A worm gear motor turns a battery cage by walking round a fixed gear. The small gear on its shaft is what we need.

- Fixed gear: 100 teeth, module 1, pressure angle 20°, 7 mm wide, in hard-anodised aluminium. Its axis is 60 mm from the motor's.
- Motor shaft: 8 mm with a flat, and it stands 11 mm out of the mounting plate. The flat lies 3 mm from the axis and runs along all of those 11 mm.
- The fixed gear's teeth lie 7 to 14 mm from that plate.
- Torque: 0.6 N m in normal use, 3.5 N m if the motor is let go to its limit.
- Motion: slow, both directions, a few turns at a time. A little backlash is fine.
- It must be removable with the motor in place.
- Air is dry, grease is light, and we build 30 a year.

The centre distance leaves 120 − 100 = 20 teeth. At the motor's limit the teeth carry 3.5 / 0.010 = 350 N, or about 155 MPa at the root over a 7 mm face. In normal use it is under 30 MPa. Stainless 303 covers both, doesn't rust with light grease, and cuts well.

The shaft ends at 11 mm but the mating teeth run to 14. So the hub goes on first, next to the plate, and the teeth overhang the shaft's end slightly. The hub is 6 mm long and takes an M3 set screw onto the flat, within reach from the side.

In a round bore that screw would carry all the torque, and it is too weak for the motor's limit. Set to 0.5 N m, it presses with about 800 N. With friction of 0.15 at 3 and 4 mm from the axis, and the edge of its 2 mm tip 1 mm off centre, it holds 800 × (0.15 × 7 + 1) / 1,000 = 1.6 N m: enough for normal use, but less than half of 3.5 N m. So the bore is a D, wire-cut with a flat 3.05 mm from the axis over the whole length. The shaft fills 10.5 mm of it. Even if only the outer 1 mm of the flat bears, about 2.1 mm off its middle, it takes 3.5 / 0.0021 = 1,670 N at the motor's limit, or about 160 MPa, much the same as the tooth roots. The screw only takes up the play and keeps the pinion from sliding off.

The teeth are 8 mm wide and cover the gear by 0.5 mm at each end when the pinion stands 0.5 mm off the plate. The hub's 17 mm diameter lies just below the tooth roots, so the hob runs out over it freely. The bore is finished first, with its flat, and the teeth are hobbed on it.

The part in CadQuery (millimetres):

```python
"""Roll pinion. z = 0 is the hub's end, 0.5 mm off the mounting plate, and z points away from the plate."""

import math
import cadquery as cq

BREAK = 0.5  # lead-in chamfer


def polar(r, angle):
    return r * math.cos(math.radians(angle)), r * math.sin(math.radians(angle))


def tan(angle):
    return math.tan(math.radians(angle))


SHAFT_D = 8
MODULE = 1
PINION_TEETH = 20
BACKLASH = 0.08
PINION_W = 8
PINION_HUB = 6
PINION_HUB_R = 8.5
PINION_R = MODULE * (PINION_TEETH + 2) / 2
PINION_BORE_D, PINION_FLAT = SHAFT_D + 0.03, 3.05  # the shaft's own flat lies 3 from the axis
SET_SCREW_D = 3  # a thread is plain, at its major diameter


def tooth_gaps(teeth, z, width):
    """The gaps of an involute gear of 20 degrees, with a tooth on +x."""
    pitch_r = MODULE * teeth / 2
    base_r, root_r, over_r = pitch_r * math.cos(math.radians(20)), pitch_r - 1.25 * MODULE, pitch_r + 1.2 * MODULE

    def flank(r):
        roll = math.acos(min(base_r / r, 1))
        return math.degrees((math.pi * MODULE / 2 + BACKLASH) / (2 * pitch_r) + math.tan(roll) - roll - tan(20) + math.radians(20))

    mid_r = pitch_r + 0.1 * MODULE
    gaps = cq.Workplane("XY", origin=(0, 0, z))
    for k in range(teeth):
        middle = (k + 0.5) * 360 / teeth
        right = [polar(r, middle - flank(r)) for r in (root_r, base_r, mid_r, over_r)]
        left = [polar(r, middle + flank(r)) for r in (root_r, base_r, mid_r, over_r)]
        gaps = (
            gaps.moveTo(*right[0])
            .lineTo(*right[1])
            .threePointArc(right[2], right[3])
            .lineTo(*left[3])
            .threePointArc(left[2], left[1])
            .lineTo(*left[0])
            .close()
        )
    return gaps.extrude(width)


def bore(length):
    """A D, wire-cut, with its flat toward the set screw."""
    r = PINION_BORE_D / 2
    half_flat = math.sqrt(r**2 - PINION_FLAT**2)
    return (
        cq.Workplane("XY")
        .moveTo(PINION_FLAT, -half_flat)
        .lineTo(PINION_FLAT, half_flat)
        .threePointArc((-r, 0), (PINION_FLAT, -half_flat))
        .close()
        .extrude(length)
    )


hub = cq.Workplane("XY").circle(PINION_HUB_R).extrude(PINION_HUB).faces("<Z").chamfer(BREAK)
blank = cq.Workplane("XY", origin=(0, 0, PINION_HUB)).circle(PINION_R).extrude(PINION_W)
set_screw = cq.Workplane("YZ", origin=(0, 0, PINION_HUB / 2)).circle(SET_SCREW_D / 2).extrude(PINION_HUB_R + 1)

result = (
    hub.union(blank)
    .cut(bore(PINION_HUB + PINION_W))
    .cut(set_screw)
    .cut(tooth_gaps(PINION_TEETH, PINION_HUB, PINION_W))
)
```
